Design the stiffener under the outer edge of a gable-shaped tractor fender, a 4 mm steel plate whose two slopes fall at 36 degrees and run 340 mm from the ridge. At its foot each slope is folded down square into a 4 mm apron, which at the outer edge reaches 23 mm below the top face. On each slope two 10 mm cross ribs end at this edge, 190 to 200 and 314 to 324 mm down from the ridge, and their tips must be tied together because they carry castor loads. A tie-down eye, 30 mm wide and 8 thick, is welded on the outside, 35 mm ahead of the ridge and 45 below it; a strap pulls it down with 3 kN, 19 mm out from the face. A tyre of 273 mm radius turns with its centre 404 mm below the ridge and needs 20 mm of air. It lives outdoors, and 480 are needed a year.

The ribs need a continuous strip along both slopes, and the eye needs a broad flat face near the ridge. One flat plate does both, so I laser-cut it from 6 mm S355 and weld it along the fender's underside.

Along the slopes it reaches 23 mm below the fender's top face, which leaves 31 mm to the tyre at the closest point. Near the ridge the tyre falls away, so the lower edge runs straight across there, 72 mm below the ridge. That gives the eye solid plate behind its root, except at the upper front corner, which stands 0.3 mm above the plate's top edge; there the eye's bead runs over the seam onto the fender's edge. The deep section takes the strap's 3 kN on edge, but the strap pulls 22 mm out from the plate's middle, and these 66 N m bend the plate across its 6 mm. If only the 30 mm behind the eye took it all, the stress would be 66 000 / (30 x 6² / 6) + 3000 / (30 x 6) = 383 MPa, so the surface would begin to yield at the 355 MPa of S355. To fold even that width takes 30 x 6² / 4 x 355 = 96 000 N mm, or 96 N m, and the plate beside the eye shares the load.

Radii of 40 mm lead from the narrow strips into the deep middle. The plate is the same front and rear, so one piece serves both sides of the tractor.

The part in CadQuery (millimetres):

```python
"""Fender skirt. It ties the ribs' tips under the fender's outer edge, and carries the lashing eye. The origin is at the ridge."""

import math
import cadquery as cq

SLOPE = 36
SLOPE_L = 340
FENDER_T = 4
APRON_BAND = 23
SIN, COS = math.sin(math.radians(SLOPE)), math.cos(math.radians(SLOPE))
SKIRT_T, SKIRT_KNEE = 6, 90  # under the fender's outer edge


under = lambda s, depth: (s * COS - depth * SIN, -s * SIN - depth * COS)
half = [under(SLOPE_L - FENDER_T, FENDER_T), under(SLOPE_L - FENDER_T, APRON_BAND), under(SKIRT_KNEE, APRON_BAND)]
corners = [(0, -FENDER_T / COS)] + half + [(-y, z) for y, z in half[::-1]]

skirt = (
    cq.Workplane("XY")
    .polyline(corners)
    .close()
    .extrude(SKIRT_T)
    # the knees
    .edges("|Z")
    .edges("<<X[-3] or >>X[-3]")
    .fillet(40)
    # the ridge and the outer tips
    .edges("|Z")
    .edges("<X or >X or >Y")
    .fillet(FENDER_T + 2)
)

result = skirt
```
